- Hides the limit screw of a temperature adjuster, so that users can reach only the fine setting.
- Datum: the shoulder it is screwed down to, 22.2 across.
- M20×1 stub, standing 6 above the shoulder, with a thread relief at its foot.
- Under the cover: a limit screw 14 across up to 9.5, and a set screw with an 8.5 mm head up to 10 at its hottest setting.
- A 4 mm hexagon key must reach the set screw; a 12 mm socket must not reach the limit screw.
- The set screw must not come out.
- Dry, no load but the hand. 1,500 a year.

Nothing wet or heavy touches this part, so it is turned from C360 brass bar, 25.4 across, which leaves 2.7 mm of wall outside the thread.

The height is 13 with a roof of 2, so the inside ends at 11, 1 mm above the set screw's head at the hottest setting. If someone backs the screw out further, the head meets the roof and stops.

One 5.5 mm hole in the roof does the sorting. A 4 mm key is 4.6 across its corners and passes; a 12 mm socket and the 8.5 mm head do not. The M20×1 thread runs 7.5 deep, past the 6 mm stub, so the cover seats on the shoulder and not on the end of its thread. Outer edges are chamfered for the hand.

CAD program (CadQuery, mm):

```python
"""Limit cover."""

import cadquery as cq

COVER_M = (20, 1)
EDGE, LEAD = 0.4, 1  # chamfers of the outer edge, at the bottom and at the top
CONTROL_NECK = 19
CONTROL_TOP = 25
COVER_D, COVER_H, COVER_HOLE = 25.4, 13, 5.5
COVER_ROOF = 2


def minor(thread):
    return thread[0] - thread[1]


COVER_TAP = CONTROL_TOP - CONTROL_NECK + 1.5 * COVER_M[1]

cover = (
    cq.Workplane("XY")
    .circle(COVER_D / 2)
    .extrude(COVER_H)
    .faces(">Z")
    .chamfer(LEAD)
    .faces("<Z")
    .chamfer(EDGE)
)
cover = (
    cover
    .cut(cq.Workplane("XY").circle(COVER_M[0] / 2).extrude(COVER_TAP))
    .cut(cq.Workplane("XY").circle(minor(COVER_M) / 2).extrude(COVER_H - COVER_ROOF))
    .cut(cq.Workplane("XY").circle(COVER_HOLE / 2).extrude(COVER_H))
)

result = cover
```
